Where two reciprocating blades leave a greased gearbox, something must keep the grease in and wipe off sap and dust. It stands on the gearbox's cover, which is the datum, in a pocket 6.2 mm long in the blades' direction, between side walls 25 mm apart. Above it, a fixed steel plate 17 mm wide lies on the centre line with its underside at 3.9 mm. On both sides of the plate the lower blade, 23 mm wide, slides with its underside at 5.1 mm. It moves 15 mm to and fro, up to about 1,470 times a minute. The part must touch both surfaces lightly and hold some oil for the blade. Yearly need: 100,000.

Wool felt soaked in oil does both jobs: it seals under light pressure and feeds oil to the steel it rubs on. A moulded rubber lip would wipe but hold no oil.

The piece is a flat U, 25 mm wide and 6 mm thick, cut from sheet with a steel-rule die. That process gives any flat outline, so the step between plate and blade goes into the outline. The middle is 4.5 mm high under the plate and the two horns are 5.7 mm high under the blade. Each is therefore squeezed by about 0.6 mm, enough to keep touching as the felt wears a little. The horns are 4 mm wide and reach just past the blade's edges. The corners are rounded by 0.5 mm.

The model, in CadQuery:

```python
"""Felt. It seals on the fixed steel plate, and its horns wipe and oil the lower blade on both sides of the plate.

Drawn lying flat: Y is up, with y = 0 on the cover, and Z runs along the blades.
CUT_Z and CASE_Z are heights in the whole product; CASE_Z is the cover's face, the datum.
"""

import cadquery as cq

WALL = 2.5
CUT_Z = 16.5  # the plane in which the blades shear
BLADE_T = 1.8
BLADE_PLAY = 0.1
BAR_W = 17
SPACER_L = 2 * (BLADE_T + BLADE_PLAY)
WASHER_T = 1.2
PLATE_W = BAR_W
PLATE_T = WASHER_T
STACK_LOW = CUT_Z - SPACER_L / 2
CASE_Z = 9.5
CASE_NOSE_W = 30
FELT_W = CASE_NOSE_W - 2 * WALL
FELT_T = 6
FELT_SQUEEZE = 0.6

height = STACK_LOW + FELT_SQUEEZE - CASE_Z
notch = cq.Workplane("XY").center(0, height).rect(PLATE_W, 2 * PLATE_T).extrude(FELT_T)

result = (
    cq.Workplane("XY")
    .box(FELT_W, height, FELT_T, centered=(True, False, False))
    .cut(notch)
    .edges("|Z")
    .fillet(0.5)
)
```
